Two flush doors of a steel cabinet close toward a 50 mm wide centre post. The post is plain 2 mm sheet and gives them nothing to stop on and nothing for their locks to grip. This piece goes behind it and does both. Distances back are from the post's rear face, and distances sideways from its centre line.

- The door opening is 910 mm high. Stops along its top and bottom edges reach 12 mm into it.
- Each door's near edge is 27 mm from the centre line. With the door flush, its rim ends 16 mm back.
- Each lock has a flat cam that swings in 18 mm back, and its tip comes to 27 mm from the centre line.
- The lock bodies begin 66 mm from the centre line.
- Doors are shut and locked by hand, and mustn't rattle.

One lip can serve both purposes: the door's rim lands on its front and the cam slides behind it. That leads to a hat section in 2 mm DC01, laser cut, bent, and powder coated with the cabinet.

The crown is 50 mm wide, like the post it is welded to. The legs are 18 mm deep, so a 2 mm lip has its front face 16 mm back and its rear face 18 mm back, just where rim and cam need them. There is no gap in bare metal, and the thickness of the powder coat makes the cam grip.

Each lip reaches 37 mm from the centre line. It overlaps door and cam by 10 mm and stays 29 mm clear of the lock body.

The channel is 884 mm long. The stops leave 886 mm between them, so it goes in with 1 mm free at each end.

The model, in CadQuery:

```python
"""Post channel."""

import cadquery as cq

SHEET = 2
HEIGHT = 1000
BORDER = 45
POST = 50
OPEN_H = HEIGHT - 2 * BORDER
DOOR_DEEP = 18
STOP_LIP = 12

outer, inner, lip = POST / 2, POST / 2 - SHEET, POST / 2 + STOP_LIP


def bends(*levels):
    """Filter for the bend edges at these heights, leaving out the lip ends."""
    return lambda e: abs(e.Center().x) < lip - 1 and any(
        abs(e.Center().z - z) < 0.01 for z in levels
    )


post = (
    cq.Workplane("XZ")
    .polyline([
        (-lip, -DOOR_DEEP),
        (-inner, -DOOR_DEEP),
        (-inner, -SHEET),
        (inner, -SHEET),
        (inner, -DOOR_DEEP),
        (lip, -DOOR_DEEP),
        (lip, SHEET - DOOR_DEEP),
        (outer, SHEET - DOOR_DEEP),
        (outer, 0),
        (-outer, 0),
        (-outer, SHEET - DOOR_DEEP),
        (-lip, SHEET - DOOR_DEEP),
    ])
    .close()
    .extrude(OPEN_H / 2 - STOP_LIP - 1, both=True)
)

# outside and inside of the bends
post = post.edges("|Y").filter(bends(0, -DOOR_DEEP)).fillet(2 * SHEET)
post = post.edges("|Y").filter(bends(-SHEET, SHEET - DOOR_DEEP)).fillet(SHEET)

result = post
```
